A light-beam emitter has to hang above a wafer's edge, and this part holds it up from a beam beside the wafer.

Measure inward from the beam's outer face, forward from its foremost screw line, and up from its underside. The beam has three pairs of M3 threads in that face, one for each wafer size; this part takes the foremost pair, at 3.5 and 16.5 mm up. The emitter's bar hangs under your part: its top face is at 89 mm, with M4 nuts at 40 and 55 mm inward, 13 mm forward. Bar and emitter weigh about 0.1 kg, with the emitter 103 mm inward.

The beam must be aimed at assembly, so allow at least 1.5 mm of adjustment each way in height and inward. Nothing may stand higher than 140 mm. The whole assembly swings at 60°/s, in clean room air. Quantity: 60 a year.

The load is tiny, so stiffness decides: the emitter must stay aimed. One strip of 3 mm steel, laser cut and folded once, replaces a post with a bolted arm and needs no tooling.

The upright is 30 mm wide and 100 mm high. Taking 1 N at 103 mm, its top moves ML²/2EI = 103 x 74² / (2 x 205,000 x 67.5) = 0.02 mm.

The top folds inward to 67 mm from the beam's outer face and widens forward to reach the bar's screws. In C45 the inner bend radius is 4.5 mm, 1.5 times the thickness.

Slots give the adjustment. One upright slot, 21 x 3.4 mm, takes both M3 screws and allows 2.5 mm up or down. One slot in the top, 23 x 4.5 mm, takes both M4 screws and allows 2 mm in or out. The surface is blackened.

CAD program (FreeCAD, mm):

```python
"""Mast. x = 0 is the beam's outer face and inward is -x; forward is -y, from the screw line at y = -62; z = 0 is the mast's foot, 8 mm below the beam's underside.

The constants count x and z from the machine's origin: there the beam's outer face is at x = 103 and its underside at z = 336.
"""

import math
import FreeCAD as App
import Part
from FreeCAD import Vector

CLEAR = {2: 2.4, 2.5: 2.9, 3: 3.4, 4: 4.5, 5: 5.5, 6: 6.6}  # ISO 273 medium
HARD_BEND = 1.5  # inner bend radius of C45 sheet, in thicknesses
BEAM_X = (88, 103)
BEAM_HOLE_Y = (-62, -49.5, -37)
BEAM_HOLE_Z = (339.5, 352.5)
MAST_T, MAST_Y, MAST_Z = 3, (-70, -40), (328, 428)
MAST_HEAD_X, MAST_HEAD_Y, MAST_KNEE_X, MAST_SCREWS = (36, 72), (-86, -60), 62, ((48, -75), (63, -75))


def slot(centre, along, length, width, depth):
    """A slot of the given overall length in the direction along, extruded by the vector depth."""
    r = width / 2
    across = depth.cross(along).normalize() * r
    end = along * (length / 2 - r)
    tip = along * (length / 2)
    a, b = centre - end + across, centre + end + across
    c, d = centre + end - across, centre - end - across
    wire = Part.Wire([
        Part.LineSegment(a, b).toShape(),
        Part.Arc(b, centre + tip, c).toShape(),
        Part.LineSegment(c, d).toShape(),
        Part.Arc(d, centre - tip, a).toShape(),
    ])
    return Part.Face(wire).extrude(depth)


high, (tip, heel), (front, rear) = MAST_Z[1] - MAST_Z[0], (x - BEAM_X[1] for x in MAST_HEAD_X), MAST_HEAD_Y
knee = MAST_KNEE_X - BEAM_X[1]

# the edge of the bent sheet
small, large = HARD_BEND * MAST_T, (HARD_BEND + 1) * MAST_T
y = MAST_Y[1]
bend = Vector(MAST_T - large, y, high - large)
diagonal = Vector(math.sqrt(0.5), 0, math.sqrt(0.5))
p = [
    Vector(MAST_T, y, 0),
    Vector(MAST_T, y, bend.z),
    Vector(bend.x, y, high),
    Vector(knee, y, high),
    Vector(knee, y, high - MAST_T),
    Vector(bend.x, y, high - MAST_T),
    Vector(0, y, bend.z),
    Vector(0, y, 0),
]
profile = Part.Wire([
    Part.LineSegment(p[0], p[1]).toShape(),
    Part.Arc(p[1], bend + diagonal * large, p[2]).toShape(),
    Part.LineSegment(p[2], p[3]).toShape(),
    Part.LineSegment(p[3], p[4]).toShape(),
    Part.LineSegment(p[4], p[5]).toShape(),
    Part.Arc(p[5], bend + diagonal * small, p[6]).toShape(),
    Part.LineSegment(p[6], p[7]).toShape(),
    Part.LineSegment(p[7], p[0]).toShape(),
])
mast = Part.Face(profile).extrude(Vector(0, MAST_Y[0] - MAST_Y[1], 0))

# the short edges of the foot
foot = [e for e in mast.Edges if e.BoundBox.ZMax < 0.01 and e.Length < MAST_T + 0.01]
mast = mast.makeChamfer(4, foot)

down = Vector(0, 0, -MAST_T)
points = [(knee, MAST_Y[1]), (tip, rear), (tip, front), (heel - 6, front), (heel, front + 6), (heel, MAST_Y[1])]
head = Part.Face(Part.makePolygon([Vector(u, v, high) for u, v in points + points[:1]])).extrude(down)
mast = mast.fuse(head).removeSplitter()

run = BEAM_HOLE_Z[1] - BEAM_HOLE_Z[0]
centre = Vector(0, BEAM_HOLE_Y[0], sum(BEAM_HOLE_Z) / 2 - MAST_Z[0])
mast = mast.cut(slot(centre, Vector(0, 0, 1), run + 8, CLEAR[3], Vector(MAST_T, 0, 0)))

(a, y), (b, _) = MAST_SCREWS
centre = Vector((a + b) / 2 - BEAM_X[1], y, high)
mast = mast.cut(slot(centre, Vector(1, 0, 0), b - a + 8, CLEAR[4], down))

result = mast
Part.show(result)
```
